A bench instrument hangs its head from a column, over a beaker that stands on the bench. This part carries the column and stands on three feet. Datum: column axis at bench level; x right, y to the rear, z up.

- Column: 13.95 mm, ending in a 118° shoulder with its rim at z 31. Below it a 10 mm spigot reaches z 7 and takes an M10 nut and washer, 10.4 mm together.
- Levelling feet: M5 bolts at (±108, −102), tips at z 21 in mid-setting; each must screw in 6.5 mm further.
- Rubber foot, 12 × 3 mm, at (0, 53).
- Beaker: 80 mm across, centred on (14, −75).
- The other parts weigh 1.9 kg, centred on (10, −53). A 5 N push to the rear at z 485 must lift no foot.
- Indoor lab, splashes; 1,500 a year.

The push decides the material. In cast iron this shape weighs about 1.5 kg and brings the total to 33.4 N, centred 48 mm inside the nearer tipping edge. A foot then lifts at 33.4 × 48 / (485 × 0.57) = 5.8 N. Aluminium would give about 4.4 N.

Sand casting suits a thick, simple shape and needs only a pattern. The plan is a V with a 40 mm radius in the crotch; its right leg passes 42 mm from the beaker's centre. The body is 17 mm thick with 3° of draft and a 3.5 mm top radius. Its underside is at z 19, so washer and nut end at z 8.6, clear of the bench.

Bosses reach down to z 13 at the toes and z 3 at the heel. Machining is left to drills and taps: a 14 mm socket, 5 mm deep, whose drill cone seats the column's shoulder, a 10.2 mm hole through it, and M5 threads 15 mm deep. The casting is painted, since bare iron would rust under the splashes.

The part in OpenSCAD (millimetres):

```openscad
// Base.

$fn = 96;

eps = 0.01;
PITCH = 0.8;  // M5
TOES = [[-108, -102], [108, -102]];
TOE_R = 10;
TOE_Z = 13;
HEEL = [0, 53];  // third foot
HEEL_R = 14;
HEEL_Z = 3;
CROTCH_Y = 5;
CROTCH_R = 40;
BASE_BOTTOM = 19;
BASE_TOP = 36;
SOCKET_DEPTH = 5;
STUD_HOLE = 10.2;
TOE_TAP = 15;
COLUMN_D = 14;
TAPER = 3;
TOP_FILLET = 3.5;

machined = true;

function arc(c, r, a, b, n = 48) =
    [for (i = [0:n]) let (t = a + (b - a) * i / n) c + r * [cos(t), sin(t)]];

function heading(v) = atan2(v[1], v[0]);

// directions square to the outer and inner sides of the right leg
toe = TOES[1];
crotch = [0, CROTCH_Y];
out = heading(toe - HEEL) + acos((HEEL_R - TOE_R) / norm(toe - HEEL));
inward = heading(crotch - toe) + acos(TOE_R / norm(crotch - toe));
crotch_centre = [0, CROTCH_Y + CROTCH_R / sin(inward)];

// the outline, moved inward by d
function plan(d) = concat(
    arc(HEEL, HEEL_R - d, out, 180 - out),
    arc(TOES[0], TOE_R - d, 180 - out, 540 - inward),
    arc(crotch_centre, -CROTCH_R - d, 540 - inward, inward),
    arc(TOES[1], TOE_R - d, inward - 360, out)
);

module body() {
    // [inset, z] up the tapered wall and over the rounded top edge
    fillet_z = BASE_TOP - TOP_FILLET;
    fillet_in = (fillet_z - BASE_BOTTOM) * tan(TAPER) + TOP_FILLET / cos(TAPER);
    wall = concat(
        [[0, BASE_BOTTOM]],
        arc([fillet_in, fillet_z], TOP_FILLET, 180 - TAPER, 90, 24)
    );
    n = len(plan(0));
    last = len(wall) - 1;
    polyhedron(
        points = [for (w = wall) for (p = plan(w[0])) [p[0], p[1], w[1]]],
        faces = concat(
            [[for (i = [0:n - 1]) i]],
            [[for (i = [n - 1:-1:0]) last * n + i]],
            [for (k = [0:last - 1]) for (i = [0:n - 1])
                let (j = (i + 1) % n)
                [k * n + i, (k + 1) * n + i, (k + 1) * n + j, k * n + j]]
        ),
        convexity = 6
    );
}

// A conical foot, rounded below; blend is the fillet against the body.
module boss(height, blend = 0) {
    r1 = TOE_R - 1.5;
    r2 = TOE_R - 0.2;
    round_r = 1.5;
    lean = atan((r2 - r1) / height);
    blend_x = r1 + (height - blend) * tan(lean) + blend / cos(lean);
    rotate_extrude()
        polygon(concat(
            [[0, 0]],
            arc([r1 + round_r * tan(lean) - round_r / cos(lean), round_r],
                round_r, -90, -lean, 16),
            blend > 0
                ? arc([blend_x, height - blend], blend, 180 - lean, 90, 16)
                : [[r2, height]],
            [[blend > 0 ? blend_x : r2, height + eps], [0, height + eps]]
        ));
}

module bore(d, depth, point = false) {
    rotate_extrude()
        polygon([
            [0, -eps], [d / 2, -eps], [d / 2, depth],
            [0, depth + (point ? 0.3 * d : 0)]
        ]);
}

// A blind thread, drilled three pitches deeper.
module tapped(d, depth) {
    bore(d, depth);
    bore(d - PITCH, depth + 3 * PITCH, point = true);
}

difference() {
    union() {
        body();
        for (p = TOES)
            translate([p[0], p[1], TOE_Z])
                boss(BASE_BOTTOM - TOE_Z);
        translate([HEEL[0], HEEL[1], HEEL_Z])
            boss(BASE_BOTTOM - HEEL_Z, blend = 2);
    }
    if (machined) {
        translate([0, 0, BASE_BOTTOM - 1])
            cylinder(d = STUD_HOLE, h = BASE_TOP - BASE_BOTTOM + 2);
        translate([0, 0, BASE_TOP])
            mirror([0, 0, 1])
                bore(COLUMN_D, SOCKET_DEPTH, point = true);
        for (p = TOES)
            translate([p[0], p[1], TOE_Z])
                tapped(5, TOE_TAP);
    }
}
```
